A wire grid for food lies in a steamer's tray and must stay there when the tray is tipped out, yet come free by hand for washing. The grid's two outermost members should do the catching. Please design that member.

It is welded across two flat bars 310 mm apart, centre to centre, in line with 3 mm round wires 330 mm long. Measured from its own straight axis, the tray's side wall has its inner face 18 mm away and its outer face 19 mm away. Another wall slides 1 mm beyond, so nothing may stand out of the tray. The side has a slot halfway along, 43 mm long and 4 mm high, with its top edge 3.5 mm above the member's straight axis. The member will be welded with its catching part tilted up 8°, so that the slot's top edge presses the grid down.

Steam and a daily wash. 3,000 a year, two per grid.

The grid's own wire can be the spring, so this is 3 mm 304 wire, 330 mm long like its neighbours, bent in one plane with a bow in the middle.

The bow stands out 17.5 mm. Tilted by 8°, its outer edge reaches 17.5 × cos 8° + 1.5 = 18.8 mm: 0.8 mm into the slot, but still inside the tray's outer face. Its straight crest is laid out 40 mm long, and the rounded ends leave about 0.5 mm at each end of the 43 mm slot.

To release it, the bow must move in by 0.8 mm. A 3 mm wire held 310 mm apart gives roughly 1 to 5 N per mm, depending on how stiffly the welds hold it, so a finger can do it.

The flanks lie at 45° and all bends have a 6 mm radius, twice the wire's thickness. One bending tool makes them all, and there are no tight corners to trap food.

CAD program (OpenSCAD, mm):

```openscad
// Trivet catch.

$fn = 96;

WIRE_D = 3;
WIRE_L = 330;
WIRE_R = 6;
CATCH_OUT = 17.5;
CATCH_L = 40;

y_in = CATCH_L / 2;
y_out = CATCH_L / 2 + CATCH_OUT;

// each bend turns 45 degrees and starts this far from its corner
t = WIRE_R * tan(22.5);

// stations along the wire: [x, y, heading], heading measured from +y towards +x
// side is -1 for a bend to the right, 1 for a bend to the left
function bend(x, y, side, from, to) = [
    for (i = [0 : $fn / 8])
        let (a = from + (to - from) * i / ($fn / 8))
        [x + side * WIRE_R * cos(a), y - side * WIRE_R * sin(a), a]
];

path = concat(
    [[0, -WIRE_L / 2, 0]],
    bend(WIRE_R, -y_out - t, -1, 0, 45),
    bend(CATCH_OUT - WIRE_R, -y_in + t, 1, 45, 0),
    bend(CATCH_OUT - WIRE_R, y_in - t, 1, 0, -45),
    bend(WIRE_R, y_out + t, -1, -45, 0),
    [[0, WIRE_L / 2, 0]]
);

// round wire swept along the stations
module wire(path, diameter) {
    n = $fn;
    last = len(path) - 1;

    points = [
        for (p = path, i = [0 : n - 1])
            let (u = 360 * i / n, r = diameter / 2)
            [
                p[0] + r * cos(u) * cos(p[2]),
                p[1] - r * cos(u) * sin(p[2]),
                r * sin(u)
            ]
    ];

    sides = [
        for (k = [0 : last - 1], i = [0 : n - 1])
            let (j = (i + 1) % n)
            [k * n + i, k * n + j, (k + 1) * n + j, (k + 1) * n + i]
    ];

    start_cap = [for (i = [0 : n - 1]) n - 1 - i];
    end_cap = [for (i = [0 : n - 1]) last * n + i];

    polyhedron(points, concat([start_cap], sides, [end_cap]), convexity = 4);
}

wire(path, WIRE_D);
```
